The two ends of a vehicle's lifting frame need a member between them that keeps them level. Datum: the vehicle's middle and the floor, with the lift down.

1. Span from X −1,305 to +1,305, where end plates are welded on.
2. Top flush with the deck at Z 420. Fixed trunking below reaches Z 316.
3. Run between chassis plates 220 mm apart, and leave space for a 12 mm stiffener on each side near the ends.
4. Bear 2.05 kNm of bending along its whole length and up to 1 kNm of twist.
5. Tilt no more than 15 mrad at the jacks, X ±1,365, or the guide posts bind.
6. Carry an 8 mm cable to each end, entering from below through M20 × 1.5 glands at (330, 45) and (−330, −45).

The build rate is 20 vehicles a year, one in each.

Twist as well as bending calls for a closed section, and a closed section also hides the cables. A standard 150 × 100 × 5 tube in S355 fits the space: its underside is at Z 320, 4 mm above the trunking, and with both stiffeners it is 174 mm wide in a 220 mm gap.

Stiffness first: 2.05 kNm × 1,365 mm / (210 GPa × 384 cm⁴) gives 3.5 mrad at the jacks, against the 15 allowed. Stress is 30 MPa where a gland hole weakens the lower wall. The twist adds about 7 MPa of shear.

The work is a saw cut at 2,610 mm, two holes tapped M20 × 1.5 in the lower wall and two Ø6 vents in the upper one. The gland holes lie half a turn apart, so the tube fits either way round.

CAD program (OpenSCAD, mm):

```openscad
// Spine. The origin is the middle of the tube, 370 above the floor.

$fn = 96;

SIDES = [1, -1];
SPINE = [150, 100];
SPINE_X = 1305;
TUBE_T = 5;
TUBE_R = 10;
SPINE_VENT_X = 503;
SPINE_CABLE = [330, 45];
SPINE_GLAND = 20;

// top or bottom wall, size, places
SPINE_HOLES = [
    [1, 6, [for (s = SIDES) [s * SPINE_VENT_X, 0]]],
    [-1, SPINE_GLAND, [for (s = SIDES) s * SPINE_CABLE]]
];

module bores(d, levels, points) {
    for (p = points)
        translate([p[0], p[1], min(levels)])
            cylinder(d = d, h = abs(levels[1] - levels[0]));
}

module rounded_rectangle(width, height, radius) {
    offset(r = radius)
        square([width - 2 * radius, height - 2 * radius], center = true);
}

module tube_section(width, height, wall, radius) {
    difference() {
        rounded_rectangle(width, height, radius);
        rounded_rectangle(width - 2 * wall, height - 2 * wall, radius - wall);
    }
}

difference() {
    rotate([90, 0, 90])
        linear_extrude(height = 2 * SPINE_X, center = true)
            tube_section(SPINE[0], SPINE[1], TUBE_T, TUBE_R);
    for (hole = SPINE_HOLES)
        bores(hole[1], [0, hole[0] * SPINE[1]], hole[2]);
}
```
